- Closes the underside of a drone's fuse box and comes off in the field to change a fuse.
- Box: printed plastic, 260 × 76 mm outside with 4 mm corners and 2.5 mm walls. M3 threads at (±123, ±31) and (±81, ±32.5), from its centre.
- Seal: foam tape 2.5 mm wide and 3 mm thick, stuck round the box's rim. It should be pressed to 2.2 mm and no further.
- This is the lowest face of the box. Water that gets in or condenses must run out, also when the craft stands tilted.
- The nearest live parts are 7.5 mm inside.
- 30 needed a year.

A flat cover would do, except that the foam must not be crushed. So each of the eight screw holes has a 6 mm collar, 2.2 mm high, on the inside. The screws tighten on the collars, and beside them the 3 mm foam always ends at the same height.

Midway along the sides a plain plate would let it rise, as the side screws are 162 mm apart. Soft foam pushes back with about 0.025 MPa, or 0.125 N/mm for both sides together. Held stiffly at the screws, a plate without ribs would bow 0.125 × 162⁴ / (384 × 1700 × 99) = 1.3 mm under a steady push. The foam eases as the plate gives, and they would settle at about 0.5 mm, which leaves the foam at 2.7 mm instead of 2.2. So the door has two ribs on the outside, 3 mm wide, 8 mm high and 240 mm long, at y = ±25. They make it 14 times as stiff and cut the bow to about 0.1 mm. Beyond the ribs the plate's edges give about 0.1 mm more, so the foam ends at 2.4 mm at most, still squeezed by a fifth.

Collars, ribs and plate in one piece make this a print in nylon powder rather than a cut sheet with loose spacers. The plate is 2.5 mm thick and follows the box's outline. I use PA12 of a flame-retardant grade, since fuses sit above it.

The holes are 3.8 mm for M3 screws, as two printed parts 260 mm long won't match exactly.

The door has ten 3 mm drains. Four lie on its long centre line: two at x = ±81 and two at ±122, close to the ends. Whichever way the craft leans lengthwise, one of them is near the low end.

The other six serve a sideways lean, at (0, ±33) and (±115, ±33). Drains at y = ±22 would end 12 mm from the foam, so at a lean of 10° water would stand 2 mm deep along the low side. At ±33 they end 1 mm from it, which leaves 0.2 mm. Each side has three, because the collars of the side screws reach the foam and part the water there.

When the craft leans 10° towards a corner, a few drops stay behind the collar there, at most 2 mm deep. The live parts are 7.5 mm up.

CAD program (CadQuery, mm):

```python
"""Power box door, drawn upside down: z = 0 is its inner face, and the collars point to -z, into the box."""

import cadquery as cq

DRAIN_D = 3
BOX_L = 260
BOX_W = 76
BOX_WALL = 2.5
BOX_END_SCREW = (123, 31)
BOX_SIDE_SCREW = (81, 32.5)
BOX_TAPE_FITTED = 2.2
DOOR_HOLE = 3.8  # takes up the scatter of two printed pieces
DOOR_RIB = (240, 3, 8)
DOOR_RIB_Y = 25
BOX_DRAINS = [(0, 33), (81, 0), (122, 0), (115, 33), (115, -33)]  # those at 33 serve a sideways lean


def corners(x, y):
    return [(i * x, j * y) for i in (-1, 1) for j in (-1, 1)]


BOX_SCREWS = corners(*BOX_END_SCREW) + corners(*BOX_SIDE_SCREW)


def both_ends(points):
    return [(side * x, side * y) for side in (1, -1) for x, y in points]


door = (
    cq.Workplane("XY")
    .box(BOX_L, BOX_W, BOX_WALL, centered=(True, True, False))
    .edges("|Z")
    .fillet(4)
    # collars that limit the squeeze of the seal
    .copyWorkplane(cq.Workplane("XY"))
    .pushPoints(BOX_SCREWS)
    .circle(3)
    .extrude(-BOX_TAPE_FITTED)
    # ribs that keep the seal pressed between the side screws
    .copyWorkplane(cq.Workplane("XY", origin=(0, 0, BOX_WALL)))
    .pushPoints([(0, -DOOR_RIB_Y), (0, DOOR_RIB_Y)])
    .rect(DOOR_RIB[0], DOOR_RIB[1])
    .extrude(DOOR_RIB[2])
    .pushPoints(BOX_SCREWS)
    .hole(DOOR_HOLE)
    .pushPoints(both_ends(BOX_DRAINS))
    .hole(DRAIN_D)
)

result = door
```
